Design the piston of a double-acting gripper cylinder with return springs. Heights run from its underside.
- Bore 58 mm, 6.5 bar on either side, stroke 12 mm. Seal: four-lobed ring 52.07 × 2.62.
- At the bottom of the stroke a 21 mm boss reaches height 9.5 and may serve as the stop.
- A 15.95 mm stem ends at 13.5 and guides the piston. M6 screw from above, head 10 × 6 mm on a 1 mm washer; a 2 mm pin at radius 5.5, 90°, stands 2 mm proud.
- Seven springs, 14.1 mm across, radius 18.3, evenly spaced from 270°, push at height 24.5 with 90 N each.
- At the top of the stroke the cap's roof is at 26.5 and may serve as the stop. Air arrives at the side, above height 12.5.
- Two 4 × 5 mm magnets, radius 25.6, at 45° and 135°, tops at 12.5.
- 500 a year.

The stem does the guiding, so the piston need not touch the bore. Its land is 57.6 mm and only the ring seals. The ring's groove leaves 2.2 mm for a 2.62 mm section, a squeeze of 16%. With no sliding metal contact, 7075-T6 is enough: turned in two chuckings, milled for the pockets, anodised.

The spring pockets are 14.8 mm wide and 24.5 mm deep, with 1.1 mm between neighbours and 1.5 mm of metal above. Below, a 24 mm recess takes the boss and stops on it.

Above the land the crown narrows to 54 mm, so air can rise beside it. Only a rim 0.5 mm high stops on the cap. The magnet holes are drilled from the crown and cut through this rim, which lets air onto the whole face at once. The screw's head is sunk 8.3 mm, over 4.7 mm of metal that the stem bears against.

CAD program (build123d, mm):

```python
"""Piston."""

from math import cos, radians, sin
from build123d import *

FRONT = 270
LEAD_IN = 0.3
CLEAR = {3: 3.4, 4: 4.5, 5: 5.5, 6: 6.6}  # ISO 273 medium holes
BORE_D = 58
STEM_D = 16
SLOT_ANGLES = (45, 135)
STEM_SEAT = 4
PIN_PROUD = 2
PIN_R = 5.5
PIN_HOLE_D = 2.1
BOSS_ROOM_D, BOSS_ROOM_DEPTH = 24, 9.5
PISTON_D, PISTON_T, PISTON_LAND = BORE_D - 0.4, 26.5, 12.5  # the stem carries it: only its seal touches the bore
CROWN_D, STOP_ID, STOP_T = 54, 50, 0.5  # the crown's rim stops on the cap; air crosses it by the magnets' holes
PISTON_GROOVE_D, PISTON_GROOVE_W, PISTON_GROOVE_AT = 53.6, 3.3, 3.5
HEAD_BORE_D, PISTON_HEAD_DEPTH = 10.5, 8.3  # M6 head, on a bonded washer in the piston
MAGNET_D, MAGNET_L, MAGNET_R, GLUE_GAP = 4, 5, 25.6, 0.1
SPRING_COUNT = 7
SPRING_R = 18.3
POCKET_D = 14.8
POCKET_DEPTH = 24.5
UP = (Align.CENTER, Align.CENTER, Align.MIN)
DOWN = (Align.CENTER, Align.CENTER, Align.MAX)


def polar(r, angle, across=0):
    a = radians(angle)
    return (r * cos(a) - across * sin(a), r * sin(a) + across * cos(a))


MAGNETS = [polar(MAGNET_R, a) for a in SLOT_ANGLES]
SPRING_TURNS = [360 * k / SPRING_COUNT for k in range(SPRING_COUNT)]
SPRINGS = [polar(SPRING_R, FRONT + a) for a in SPRING_TURNS]


def hole(d, depth, mouth=0):
    Cylinder(d / 2, depth, align=DOWN, mode=Mode.SUBTRACT)
    if mouth:
        Cone(d / 2, d / 2 + mouth, mouth, align=DOWN, mode=Mode.SUBTRACT)


def half_section(points):
    """A turned piece's half section, from (radius, height) points."""
    with BuildSketch(Plane.XZ) as section:
        Polygon(*points, align=None)
    return section.sketch


land, crown = PISTON_D / 2, CROWN_D / 2
with BuildPart() as piston:
    revolve(half_section([(0, 0), (land - LEAD_IN, 0), (land, LEAD_IN), (land, PISTON_LAND - LEAD_IN), (land - LEAD_IN, PISTON_LAND), (crown, PISTON_LAND),
                          (crown, PISTON_T - LEAD_IN), (crown - LEAD_IN, PISTON_T), (0, PISTON_T)]), Axis.Z)
    # Seal groove and spring pockets
    with BuildSketch(Plane.XY.offset(PISTON_GROOVE_AT)):
        Circle(BORE_D / 2)
        Circle(PISTON_GROOVE_D / 2, mode=Mode.SUBTRACT)
    extrude(amount=PISTON_GROOVE_W / 2, both=True, mode=Mode.SUBTRACT)
    with Locations([Pos(x, y) * Rot(180, 0, 0) for x, y in SPRINGS]):
        hole(POCKET_D, POCKET_DEPTH, LEAD_IN)
    # Room for the boss, stem seat, pin, stop rim, screw and magnets
    Cylinder(BOSS_ROOM_D / 2, BOSS_ROOM_DEPTH, align=UP, mode=Mode.SUBTRACT)
    with Locations(Pos(0, 0, BOSS_ROOM_DEPTH) * Rot(180, 0, 0)):
        hole(STEM_D, STEM_SEAT, LEAD_IN)
    with Locations(Pos(0, PIN_R, BOSS_ROOM_DEPTH + STEM_SEAT) * Rot(180, 0, 0)):
        hole(PIN_HOLE_D, PIN_PROUD + LEAD_IN)
    with Locations((0, 0, PISTON_T)):
        hole(STOP_ID, STOP_T)
        hole(CLEAR[6], PISTON_T)
        hole(HEAD_BORE_D, PISTON_HEAD_DEPTH)
        with Locations(MAGNETS):
            hole(MAGNET_D + GLUE_GAP, PISTON_T - PISTON_LAND + MAGNET_L)

result = piston.part
```
